Four arms carry the motors of a folding quadcopter. The arm's main member runs from the hinge sleeve to the motor pod, with the motor's leads inside. Sizes in mm from the fold axis:
- The sleeve clamps an outside diameter of 22, from 12 to 40. A 3 mm key screw enters it from below at 17.
- The pod is bonded on from 185 to 218, where it has a stop. M3 bolts enter from above and below at 198.
- Liners that take the clamping and the screws will be made to suit the bore.
- Inside run two leads of 3 mm and one of 2 mm, which must not rattle.
- The rotor axis is at 246, with 27 N of thrust upward.
- The rotor must stay upright, so sag and twist matter more than strength.

Outdoor use. 480 a year.

Thrust bends the arm most where it leaves the sleeve: 27 N x 206 mm = 5.6 N m. A 22 mm tube with a 1.2 mm wall sees 14 MPa there, and its end rises by about 0.21 mm. So the wall is ample for strength and chosen for stiffness, while the 19.6 mm bore leaves the leads plenty of room.

Screws cross the tube at both ends. Aluminium bears on a screw without splitting at the hole, so I take drawn 6061 tube rather than carbon, and accept some 18 g more an arm.

The length is 206 mm, from the sleeve's seat to the pod's stop. It is sawn, then drilled in one jig, because the key hole and the pod's bolt holes together set the rotor upright. The key hole, 3.2 mm, lies 5 mm from the inner end, in the lower wall only. The bolt holes, also 3.2 mm, go through both walls at 186 mm. Two 2.5 mm holes underneath, at 122 and 155 mm, take push-in clips for the leads. Anodising protects it.

The part in FreeCAD (millimetres):

```python
"""Arm tube. Z runs outward from its inner end, which lies 12 mm from the fold axis, and +X is its underside."""

import FreeCAD as App
import Part
from FreeCAD import Vector

BOLT_HOLE = 3.2  # an M3 that locates as well
COLLAR_END = 12
SLEEVE_BUSH_FLANGE = 1
TUBE_D, TUBE_WALL, MOTOR_X, TUBE_STOP = 22, 1.2, 246, 28
ARM_TUBE_L = MOTOR_X - TUBE_STOP - COLLAR_END
BOLT_X, RIVET_XS, RIVET_D = 48, (122, 155), 2.5
BAND_L = 8
LINER_X = COLLAR_END + SLEEVE_BUSH_FLANGE
KEY_X = LINER_X + BAND_L / 2
X = Vector(1, 0, 0)

ARM_TUBE_HOLES = [(BOLT_HOLE, ARM_TUBE_L + TUBE_STOP - BOLT_X, X, True), (BOLT_HOLE, KEY_X - COLLAR_END, -X, False), *[(RIVET_D, z, -X, False) for z in RIVET_XS]]
d = TUBE_D
wall = TUBE_WALL
length = ARM_TUBE_L
cross = ARM_TUBE_HOLES

part = Part.makeCylinder(d / 2, length).cut(Part.makeCylinder(d / 2 - wall, length))
for size, z, way, both in cross:
    part = part.cut(Part.makeCylinder(size / 2, 2 * d if both else d, Vector(0, 0, z) - way * d, way))

result = part
Part.show(result)
```
